This housing joins the motor of a hand-held slot cutter to its blade carriage and holds the right-angle gears. Datum: the vertical spindle's axis and the joint face under the housing.

- Carriage below: a 39 mm round register, 2.5 mm high, and four M4 screws at ±14.5 lengthwise and ±19 across.
- Spindle top: a 10 mm needle-bearing cup, 6 long, starting 16 above the joint.
- Motor axis: horizontal, 14 above the joint. Front bearing 22 x 7, its front face 25 behind the spindle, kept by a plate with two M3 screws.
- Motor housing: joins 46 behind the spindle, centred on a 52.4 mm bore, with four screws: two 21 below the motor's axis and 21 to each side, two 23.5 above it and 20.5 to each side.
- Gears: a crown gear 35.5 across on the spindle, reaching 10.1 above the joint; a pinion 14.5 across on the motor's axis, whose nut starts 9.1 behind the spindle's axis; the shaft stands 0.5 out of the nut, so it starts 8.6 behind.
- Spindle lock: a 5 mm pin, 9.3 off the spindle's axis (5.3 behind it and 7.6 to the right, seen from the motor), moves down 3 mm. A 12 Nm wrench puts 1,290 N on it sideways.
- Side handle faces: 65 apart, M8 threads 25 behind the spindle on the motor's height; 150 N push, 71 above them. The handle leans back 7°.
- Cooling air from the motor's fan must get out. Grease stays in.
- 40,000 a year.

Two shafts have to meet at a right angle in one piece that also takes the handle's load. Die-cast A380 does this, with the bearing seats, register and motor spigot machined. The second set-up locates on the joint face and register cut in the first, so both axes come from the same datum.

The front bearing sits in a 22 mm seat, 6.8 mm deep, and stands 0.08 to 0.2 mm proud, so its retainer clamps it. A 608 may be up to 0.12 mm narrower than 7 mm: in a seat 7 mm deep, the plate would land on the casting and the bearing could shift by that much, and the pinion with it. The seat's depth is held within 0.05 mm, which leaves the narrowest bearing at least 0.03 mm proud. The needle cup presses into 9.98 mm. A spigot 3 mm long centres the motor housing.

The lock pin runs in a 5.1 mm bore, 7.6 mm long, in a block cast between the needle bearing's boss and the outer wall, so both back it up against the wrench. A collar outside surrounds the button.

Air leaves through slots in the sloping shoulder. They lie along the motor's axis, so the rear core forms them without extra slides. Each handle face has a groove 3.2 mm deep that stops the handle turning about its screw.

The model, in CadQuery:

```python
"""Gear housing. The spindle's axis is at x = 54, y = 0 and the joint face at z = 45; x runs back to the motor, z up."""

import math
import cadquery as cq

DRAFT = 1.5
STOCK = 0.5
SPINDLE_X, AXIS_Z = 54, 59
SEAT_Z, REGISTER_D, JOINT_X, PILOT_R, PILOT_L = 45, 39, 100, 26.17, 3
HEAD_SCREWS = [(SPINDLE_X + x, y) for x in (-14.5, 14.5) for y in (-19, 19)]
CORNERS, CORNER_X = [(s * y, z) for y, z in ((21, -21), (20.5, 23.5)) for s in (-1, 1)], 90
FRONT_BEARING_X = 79
NEEDLE_Z = 61
NEEDLE_SEAT = 9.98
RETAINER_SCREWS, RETAINER_SEAT = [(14.5, 9.5), (-14.5, -9.5)], 42.6
WALL_POCKETS = [(-1, [(13.2, 5), (19.5, 5.5), (16, 11.5), (9.8, 11)]), (1, [(13.2, 2), (16.2, 2), (19, 6), (12.6, 6)])]
PIN_R = 9.3
PIN_ANGLE = 55
PIN_TRAVEL = 3
PIN_SEAT_Z = 66
PIN_HEAD_Z = 72.3
PIN_D, PIN_STEM_D, PIN_GUIDE_Z, PIN_STEP_Z = 5, 4, 55.9, 63.5
NEEDLE_BOSS_D, PIN_CORE = 15.4, (7.7, 14.5)
PIN_BLOCK = [(0, 0), (7.6, 0), (8, 4, 3), (13, 6.4, 2), (14, 15), (2, 20), (-3, 6)]  # about the spindle; it clears the pinion and its nut
HANDLE_X = 79
HANDLE_Y = 32.5
HANDLE_LEAN = 7
HANDLE_KEY_W = 8
HANDLE_KEY_T = 3
GEARBOX = [(32.6, -21.5, 21.5, 40, 68, 5, 44), (60, -22.5, 22.5, 40, 70.8, 5, 44), (72, -24.5, 24.5, 40, 73, 5, 44), (81, -25.5, 25.5, 40, 74.5, 5, 44)]
SHOULDER = [(75, -22, 22, 37, 71, 2.6, 59), (82, -27, 27, 31, 82, 3.2, 59), (88, -29.3, 29.3, 29.5, 90.5, 3.7, 59), (93, -29.5, 29.5, 29.4, 92, 3.8, 59)]
FLANGE = [(CORNER_X + 2, -30, 30, 29, 93, 3.8, 59), (JOINT_X + STOCK, -30, 30, 29, 93.5, 3.8, 59)]
SIDES = (-1, 1)


def at_x(x):
    return cq.Plane.named("YZ", (x, 0, 0))


def at_y(y):
    """The x-z plane at y; it faces the near side."""
    return cq.Plane.named("XZ", (0, y, 0))


def at_z(z, x=0, y=0):
    return cq.Plane.named("XY", (x, y, z))


def polar(r, angle, centre=(0, 0)):
    return centre[0] + r * math.cos(math.radians(angle)), centre[1] + r * math.sin(math.radians(angle))


def rise(length, angle=DRAFT):
    return length * math.tan(math.radians(angle))


LOCK_PIN = polar(PIN_R, PIN_ANGLE, (SPINDLE_X, 0))
MOTOR_AXIS = cq.Plane((0, 0, AXIS_Z), (0, 1, 0), (1, 0, 0))
HANDLE_AT = cq.Location((HANDLE_X, 0, AXIS_Z), (0, 1, 0), HANDLE_LEAN)


def rect(u0, u1, v0, v1):
    return [(u0, v0), (u1, v0), (u1, v1), (u0, v1)]


def mirrored(half):
    """An outline from its half at positive u."""
    return [*half, *[(-u, *rest) for u, *rest in reversed(half)]]


def inset(points, d):
    """An outline moved inwards by d; its round corners keep their centres."""
    before, after = points[-1:] + points[:-1], points[1:] + points[:1]
    way = math.copysign(1, sum(p[0] * q[1] - q[0] * p[1] for p, q in zip(points, after)))
    corners = []
    for p, (u, v, *r), q in zip(before, points, after):
        a = cq.Vector(u - p[0], v - p[1], 0).normalized()
        b = cq.Vector(q[0] - u, q[1] - v, 0).normalized()
        k = way * d / (1 + a.dot(b))
        convex = way * a.cross(b).z > 0
        radius = r[0] - (d if convex else -d) if r and r[0] else 0
        corners.append((u - k * (a.y + b.y), v + k * (a.x + b.x), radius))
    return corners


def outline(points, r=0):
    """A face from corners (u, v) or (u, v, radius)."""
    face = cq.Face.makeFromWires(cq.Wire.makePolygon([cq.Vector(p[0], p[1], 0) for p in points], close=True))
    for u, v, radius in [(*p, r)[:3] for p in points]:
        if radius:
            corner = min(face.Vertices(), key=lambda q: math.dist(q.toTuple(), (u, v, 0)))
            face = face.fillet2D(radius, [corner])
    return face


def prism(plane, shape, depth, draft=0, r=0):
    """An outline, extruded from the plane; it narrows by the draft."""
    solid = cq.Solid.extrudeLinear(outline(shape, r), cq.Vector(0, 0, depth), draft)
    return cq.Workplane(obj=solid.moved(cq.Location(plane)))


def cone(plane, at, d, depth, draft=0):
    start, way = plane.toWorldCoords(at), plane.zDir * math.copysign(1, depth)
    if draft:
        return cq.Workplane(obj=cq.Solid.makeCone(d / 2, d / 2 - rise(abs(depth), draft), abs(depth), start, way))
    return cq.Workplane(obj=cq.Solid.makeCylinder(d / 2, abs(depth), start, way))


def turned(profile, plane):
    """A profile of (radius, height), revolved about the plane's normal."""
    face = outline(profile).moved(cq.Location(at_y(0)))
    solid = cq.Solid.revolve(face, 360, cq.Vector(0, 0, 0), cq.Vector(0, 0, 1))
    return cq.Workplane(obj=solid.moved(cq.Location(plane)))


PITCH = {3: 0.5, 4: 0.7, 5: 0.8, 6: 1, 8: 1.25, 10: 1.25}


def tapped(at, along, size, length):
    """A tapped hole with its drilled end."""
    r, depth = (size - PITCH[size]) / 2, length + 1.6 * PITCH[size]
    profile = [(0, 0), (size / 2, 0), (size / 2, length), (r, length), (r, depth), (0, depth + 0.6 * r)]
    return turned(profile, cq.Plane(at, normal=along))


def section(x, y0, y1, z0, z1, n, mid):
    """A full oval across x; both halves lean in from the widest line, for draft."""
    y, half, edges = (y0 + y1) / 2, (y1 - y0) / 2, []
    for high in (z1 - mid, z0 - mid):
        lean, turns = rise(abs(high), 2), [k * math.pi / 400 for k in range(401)]
        lifts = [math.sin(t) ** (2 / n) if 0 < k < 400 else 0 for k, t in enumerate(turns)]
        fine = [cq.Vector(x, y + (half - min(lean, 0.6 * half) * h) * math.copysign(abs(math.cos(t)) ** (2 / n), math.cos(t)), mid + high * h) for t, h in zip(turns, lifts)]
        run = [0]
        for a, b in zip(fine, fine[1:]):
            run.append(run[-1] + (b - a).Length)
        points = [fine[0]]
        for k in range(1, 12):
            s = run[-1] * k / 12
            i = sum(length <= s for length in run) - 1
            points.append(fine[i] + (fine[i + 1] - fine[i]) * ((s - run[i]) / (run[i + 1] - run[i])))
        points.append(fine[-1])
        ways = [cq.Vector(0, -lean, way * high).normalized() * (run[-1] / 12) for way in (1, -1)]
        edges.append(cq.Edge.makeSpline(points, tangents=ways, parameters=list(range(13)), scale=False))
    return cq.Wire.assembleEdges(edges)


def even(rows, count=22):
    """Rows at even steps, on curves through the given ones that never overshoot."""
    steps = [math.hypot(b[0] - a[0], max(abs(v - u) for u, v in zip(a[1:5], b[1:5]))) for a, b in zip(rows, rows[1:])]
    rates = [[(v - u) / h for u, v in zip(a, b)] for a, b, h in zip(rows, rows[1:], steps)]
    slopes = [rates[0], *([2 * p * q / (p + q) if p * q > 0 else 0 for p, q in zip(a, b)] for a, b in zip(rates, rates[1:])), rates[-1]]
    for i in range(count):
        s, k = i * sum(steps) / (count - 1), 0
        while k < len(steps) - 1 and s > steps[k]:
            s, k = s - steps[k], k + 1
        t, h = s / steps[k], steps[k]
        yield [(1 + 2 * t) * (1 - t) ** 2 * a + t * (1 - t) ** 2 * h * p + t * t * (3 - 2 * t) * b + t * t * (t - 1) * h * q for a, b, p, q in zip(rows[k], rows[k + 1], slopes[k], slopes[k + 1])]


def body(rows, count=22):
    return cq.Workplane(obj=cq.Solid.makeLoft([section(*r) for r in even(rows, count)]))


HEAD_TAPS = [tapped((x, y, SEAT_Z), (0, 0, 1), 4, 8.2) for x, y in HEAD_SCREWS]
RETAINER_TAPS = [tapped((FRONT_BEARING_X + 7, y, AXIS_Z + z), (-1, 0, 0), 3, 7.4) for y, z in RETAINER_SCREWS]
HANDLE_TAPS = [tapped((HANDLE_X, s * HANDLE_Y, AXIS_Z), (0, -s, 0), 8, 12.4) for s in SIDES]


def gear_room():  # packed with stiff grease; its machined joint has no gasket
    z = SEAT_Z - STOCK
    room = turned([(0, z), (19.1, z), (18.5, 59, 4), (14, 66, 2), (0, 66)], at_z(0, SPINDLE_X))
    return room.union(prism(at_z(z), rect(62, 76, -14.5, 14.5), 22.8, 2, 3))


def seat_cores():  # the near one leaves a wall beside the retainer's screw
    seat = at_z(SEAT_Z - STOCK)
    return [prism(seat, rect(72.6, 80.6, s * y, s * 27.4), 8.6, 2, 1.5) for s, y in zip(SIDES, (17, 16))] + [cone(seat, (x, y), 3.1, 14.5 if x > SPINDLE_X else 9.5, 1) for x, y in HEAD_SCREWS]


def handle_core(s):
    """The screw's hole and the groove for the handle's key."""
    groove = prism(at_y(s * HANDLE_Y), rect(-HANDLE_KEY_W / 2 - 0.13, HANDLE_KEY_W / 2 + 0.13, -10, 13), s * (HANDLE_KEY_T + 0.2), DRAFT)
    core = groove.union(cone(at_y(s * HANDLE_Y), (0, 0), 6.2, s * 14, 2))
    return cq.Workplane(obj=core.val().moved(HANDLE_AT))


def pin_guide():  # a cored block between the needle bearing's boss and the wall; both reach down to the crown gear
    foot, tall = at_z(PIN_GUIDE_Z, SPINDLE_X), 68 - PIN_GUIDE_Z
    block = prism(at_z(68, SPINDLE_X), inset(PIN_BLOCK, -rise(tall, 2)), -tall, 2)
    return (
        cone(foot, (0, 0), NEEDLE_BOSS_D, tall, -2)
        .union(block)
        .cut(cone(foot, (0, 0), 11, NEEDLE_Z - PIN_GUIDE_Z, 2))
        .cut(cone(foot, PIN_CORE, 4.6, 8, 3))
    )


def fan_rooms():
    x = FRONT_BEARING_X + 7
    room = turned([(0, 74), (8.8, 74), (9, 79.5), (10.3, 79.5), (10.6, x - 0.9), (11.9, x + STOCK), (21.5, x + STOCK), (23.7, 90), (24.2, 104), (0, 104)], MOTOR_AXIS)
    above = prism(at_x(104), rect(-14, 14, 73, 90), -26, 2, 4).cut(prism(at_y(30), [(77, 69), (91, 88.5), (91, 95), (70, 95), (70, 69)], 60))
    beside = [prism(at_x(x + 1), [(s * y, AXIS_Z + z) for y, z in shape], -10, 3, 0.8) for s, shape in WALL_POCKETS]
    pins = [cone(at_x(x + 1), (y, AXIS_Z + z), 2.3, -9, 1) for y, z in RETAINER_SCREWS] + [cone(at_x(JOINT_X + STOCK), (s * 25.1, AXIS_Z + z), 3.8, -8.5, 2) for s in SIDES for z in (15.3, -14.3)]
    return [room.union(above).union(prism(at_x(104), rect(-14.5, 14.5, 32, 45), -20, 2, 4)), *beside, *pins]


def vents():
    slots = [(-12.5, 12.5, 84.8), (-13, 13, 80), (-13.3, -6.5, 75.2), (6.5, 13.3, 75.2)]
    under = [prism(at_x(92), rect(-11, 11, z, z + 3.6), -11.5, 1, 1) for z in (34.5, 40)]
    return [prism(at_x(92), rect(y0, y1, z - 0.2, z + 2.8), -17 if z > 76 else -14.5, 1, 1) for y0, y1, z in slots] + under


def gear_housing_casting():
    z, (nose, *rest) = SEAT_Z - STOCK, GEARBOX
    round_nose = [(nose[0] + 21.5 * (1 - math.sqrt(1 - f * f)), nose[1] * f, nose[2] * f, 40, 44 + 26 * (1 - 0.75 * (1 - f) ** 1.6), 4.5, 44) for f in (0.12, 0.25, 0.4, 0.55, 0.7, 0.82, 0.92, 0.98)]
    p = body(round_nose + rest).union(body(SHOULDER, 12).add(body(FLANGE, 2)))
    p = p.cut(prism(at_y(40), [(20, 20), (81.6, 20), (81, z), (20, z)], 80))
    p = p.union(prism(at_z(z), rect(44, 80, -25.8, 25.8), 8.5, 2, 9))
    flanks = [(x, y, r) for y, x, r in mirrored([(15.5, 38.5, 5), (22.1, 45, 8), (23.4, 60, 40), (25.4, 76, 0)])]
    p = p.union(prism(at_z(z), flanks, 17.5, 2))
    p = p.union(prism(at_z(z + 17.5), inset(flanks, rise(17.5, 2)), 3.4, 50))  # shoulder along each flank
    for x, y in HEAD_SCREWS:
        p = p.union(prism(at_z(z), rect(x - 4.5, x + 4.5, math.copysign(12, y), math.copysign(23.5, y)), 12.5, 2, 4))
    for s in SIDES:
        p = p.union(prism(at_y(s * HANDLE_Y), [(70.5, z), (86.2, z), (86.8, AXIS_Z), (86.6, 69, 4.5), (71.4, 69, 4.5)], s * 13))
    for y, dz in CORNERS:
        s, t = math.copysign(1, y), math.copysign(1, dz)
        p = p.cut(prism(at_z(AXIS_Z + dz + t * 14), rect(70, CORNER_X + 0.3, y - s * 4.6, s * 40), -t * 18.2, 1))  # seat of a screw
    end = JOINT_X + PILOT_L
    p = p.union(turned([(0, JOINT_X), (PILOT_R + STOCK, JOINT_X), (PILOT_R + 0.4, end - 0.9), (PILOT_R - 0.5, end), (0, end)], MOTOR_AXIS))  # spigot, with a lead-in
    collar = turned([(0, 50), (14, 50), (13.6, 66), (10.9, 71.5, 4), (10.2, 77.5, 1), (0, 77.5)], at_z(0, *LOCK_PIN))
    p = p.union(collar.cut(prism(at_y(40), [(40, 72.5), (75, 78), (40, 78)], 80)))
    p = p.cut(gear_room().cut(pin_guide()))
    p = p.cut(cone(at_z(PIN_GUIDE_Z), LOCK_PIN, PIN_D - 0.6, PIN_STEP_Z - 0.5 - PIN_GUIDE_Z, 2))
    p = p.cut(cone(at_z(NEEDLE_Z), (SPINDLE_X, 0), 9.2, 6, 3))
    p = p.cut(cone(at_z(NEEDLE_Z), (SPINDLE_X, 0), 10.6, 1.5, 30))  # lead-in of the needle bearing
    p = p.cut(cone(at_z(80), LOCK_PIN, 16.2, PIN_HEAD_Z - PIN_TRAVEL - 80, 3))
    p = p.cut(cone(at_z(70), LOCK_PIN, 6.7, PIN_SEAT_Z - 70, 3))
    for core in [*fan_rooms(), *vents(), *seat_cores(), handle_core(-1), handle_core(1)]:
        p = p.cut(core)
    for y, dz in CORNERS:
        p = p.cut(cone(at_x(JOINT_X + STOCK), (y, AXIS_Z + dz), 4.9, -11.5, DRAFT))
    return p


p = (
    gear_housing_casting()
    .cut(prism(at_z(SEAT_Z), rect(20, 80.5, -40, 40), -2))
    .cut(cone(at_z(SEAT_Z), (SPINDLE_X, 0), REGISTER_D, 3))
    .cut(cone(at_z(NEEDLE_Z), (SPINDLE_X, 0), NEEDLE_SEAT, 6.3))  # needle bearing HK0606
    .cut(cone(at_x(FRONT_BEARING_X), (0, AXIS_Z), 22, 7))  # bearing 608, a push fit
    .cut(cone(at_x(FRONT_BEARING_X + 6.8), (0, AXIS_Z), RETAINER_SEAT, 2))  # the bearing stands proud, so its retainer clamps it
    .cut(turned(rect(PILOT_R, 42, JOINT_X, JOINT_X + 4), MOTOR_AXIS))
    .cut(cone(at_z(PIN_GUIDE_Z), LOCK_PIN, PIN_D + 0.1, PIN_STEP_Z - PIN_GUIDE_Z))
    .cut(cone(at_z(PIN_STEP_Z), LOCK_PIN, PIN_STEM_D + 0.1, 5))
)
for tap in HEAD_TAPS + RETAINER_TAPS + HANDLE_TAPS:
    p = p.cut(tap)

result = p
```
